The supply cable of a 400 V, 7.5 kW motor is connected in this enclosure on top of the motor. A separate lid closes it. Protection is IP55, outdoors-cold to 40 °C, 3,000 a year.

Origin: centre of the underside, x along the motor, y across. The motor offers four bare metal stops with M6 threads at x ±38, y ±34, and the enclosure must be earthed through them. A 10 mm earth boss of the motor rises 4 mm through the floor at x -16, y -40. Six leads come up through an opening 12 long and 52 wide at x -29. A 2 mm rubber gasket, 96 x 110 mm and centred on the origin, seals the underside to the motor around all these openings. The stops keep it from being squeezed thinner than 1.6 mm, and its own window of 8 x 47 mm keeps the leads off the metal's edges. The terminal board, 58 x 40 mm, is held by two M5 screws at x 9, y ±28. Two M25 x 1.5 cable entries belong on the -y side. An electrician needs to get at the terminals with a spanner. The lid has two M4 screws at x ±48, y 0.

An earthed, sealed enclosure with bosses and threads suits die-cast A380. It measures 108 x 130 mm with 3 mm walls.

The rim slopes by 9°. On the entry side it is about 51 mm high, which leaves metal above the 32 mm spot faces centred at 27 mm. On the far side it drops to about 31 mm, so a spanner gets at the terminals. The die parts along this slope.

The entry wall is about 6 mm thick, so about 5 mm of M25 thread remains behind each spot face. Two bosses hold the terminal board 13 mm above the underside. Posts in the end walls take the lid's screws, each with a rib outside.

The floor has a window for the leads and a hole around the earth boss. The underside is masked when the box is painted, so that it makes bare contact with the motor's stops.

CAD program (FreeCAD, mm):

```python
"""Terminal box."""

import FreeCAD as App
import Part
from FreeCAD import Vector
from math import radians, tan

DRAFT = 2
DEEP_DRAFT = 0.6
CLEAR = {4: 5, 5: 5.5, 6: 6.6, 8: 9, 10: 11}
PITCH = {4: 0.7, 5: 0.8, 6: 1, 8: 1.25, 10: 1.5}
TAP_DRILL = {4: 3.3, 5: 4.2, 6: 5, 8: 6.8, 10: 8.5}
THREAD = {4: 10, 5: 10, 6: 14, 8: 17, 10: 16}  # depth of blind threads
BOX_L = 108
BOX_W = 130
BOX_WALL = 3
BOX_H = 41
BOX_SLOPE = 9
LID_TOP = 61
BOX_SCREWS = (76, 68)
LID_SCREWS = 96
EARTH_BOSS_D = 10
BOX_RIB = (5, 12)
LEAD_WINDOW = (12, 52)
LEAD_X = -29
ENTRIES, ENTRY_Z, ENTRY_D, ENTRY_FACE, ENTRY_SPOT = (-12, 30), 27, 25, 63.5, 32  # M25 x 1.5
BOARD_X = 9
BOARD_SCREWS = 56
BOARD_SEAT = 13
EARTH_AT = (-16, -40)
FLOOR_THREAD = 8.5


def lean(height, angle=DRAFT):
    return abs(height) * tan(radians(angle))


def boss(d, root, tip, at, angle=DRAFT):
    """A drafted boss or core pin, d across at its tip."""
    way = Vector(0, 0, 1 if tip > root else -1)
    return Part.makeCone(d / 2 + lean(tip - root, angle), d / 2, abs(tip - root), Vector(at[0], at[1], root), way)


def oblong(length, width, radius, at, z):
    a, b = length / 2 - radius, width / 2 - radius
    arcs = [
        Part.makeCircle(radius, Vector(at[0] + i * a, at[1] + j * b, z), Vector(0, 0, 1), start, start + 90)
        for i, j, start in ((1, 1, 0), (-1, 1, 90), (-1, -1, 180), (1, -1, 270))
    ]
    edges = []
    for arc, following in zip(arcs, arcs[1:] + arcs[:1]):
        edges += [arc, Part.makeLine(arc.Vertexes[-1].Point, following.Vertexes[0].Point)]
    return Part.Wire(edges)


def prism(length, width, radius, at, z, height, angle=DRAFT):
    """A drafted block, full size at z and smaller at z + height."""
    inset = lean(height, angle)
    root = oblong(length, width, radius, at, z)
    tip = oblong(length - 2 * inset, width - 2 * inset, radius - inset, at, z + height)
    return Part.makeLoft([root, tip], True, True)


def tapped(d, places, way, depth=None):
    """Blind threads that start at the places and run along way."""
    depth, r = depth or THREAD[d], TAP_DRILL[d] / 2
    drilled = depth + 2 * PITCH[d]
    holes = []
    for p in places:
        thread = Part.makeCylinder(d / 2, depth + 1, p - way, way)
        drill = Part.makeCylinder(r, drilled - depth, p + way * depth, way)
        point = Part.makeCone(r, 0, lean(r, 20), p + way * drilled, way)
        holes.append(thread.multiFuse([drill, point]))
    return holes


BOX_HOLES = [(i * BOX_SCREWS[0] / 2, j * BOX_SCREWS[1] / 2) for i, j in ((-1, -1), (1, -1), (1, 1), (-1, 1))]
BOX_RIM = App.Placement(Vector(0, 0, BOX_H), App.Rotation(Vector(1, 0, 0), -BOX_SLOPE))
BOARD_HOLES = [Vector(BOARD_X, side * BOARD_SCREWS / 2, BOARD_SEAT) for side in (-1, 1)]
LID_HOLES = [Vector(side * LID_SCREWS / 2, 0, BOX_H) for side in (-1, 1)]


def terminal_box_casting():
    top = LID_TOP - 6
    box = prism(BOX_L, BOX_W, 7, (0, 0), top, -top, 1)
    # a rib under each lid screw
    ribs = [prism(*BOX_RIB, 1.5, (side * (BOX_L - BOX_WALL) / 2, 0), top, -top, 1) for side in (-1, 1)]
    box = box.multiFuse(ribs).removeSplitter()
    box = box.cut(prism(BOX_L - 2 * BOX_WALL, BOX_W - 3 * BOX_WALL, 4, (0, BOX_WALL / 2), top, BOX_WALL - top, 1.3))

    bosses = [prism(9.4, 9, 3, (p.x, 0), 1, top, DEEP_DRAFT) for p in LID_HOLES]
    bosses += [boss(12, 1, BOARD_SEAT, (p.x, p.y)) for p in BOARD_HOLES]
    box = box.multiFuse(bosses).removeSplitter()

    openings = [boss(EARTH_BOSS_D + 2, BOX_WALL, 0, EARTH_AT, 3)]
    openings.append(prism(*LEAD_WINDOW, 4, (LEAD_X, 0), BOX_WALL, -BOX_WALL, 3))
    openings += [boss(CLEAR[6], BOX_WALL, 0, at, 3) for at in BOX_HOLES]
    box = box.cut(openings)

    above = Part.makeBox(200, 200, 60, Vector(-100, -100, 0))
    above.Placement = BOX_RIM
    return box.cut(above)


box = terminal_box_casting()
cuts = []
for x in ENTRIES:
    at = Vector(x, -ENTRY_FACE, ENTRY_Z)
    cuts.append(Part.makeCylinder(ENTRY_SPOT / 2, 5, at, Vector(0, -1, 0)))
    cuts.append(Part.makeCylinder(ENTRY_D / 2, 8, at, Vector(0, 1, 0)))
cuts += tapped(4, LID_HOLES, Vector(0, 0, -1)) + tapped(5, BOARD_HOLES, Vector(0, 0, -1), FLOOR_THREAD)

result = box.cut(cuts).removeSplitter()
Part.show(result)
```
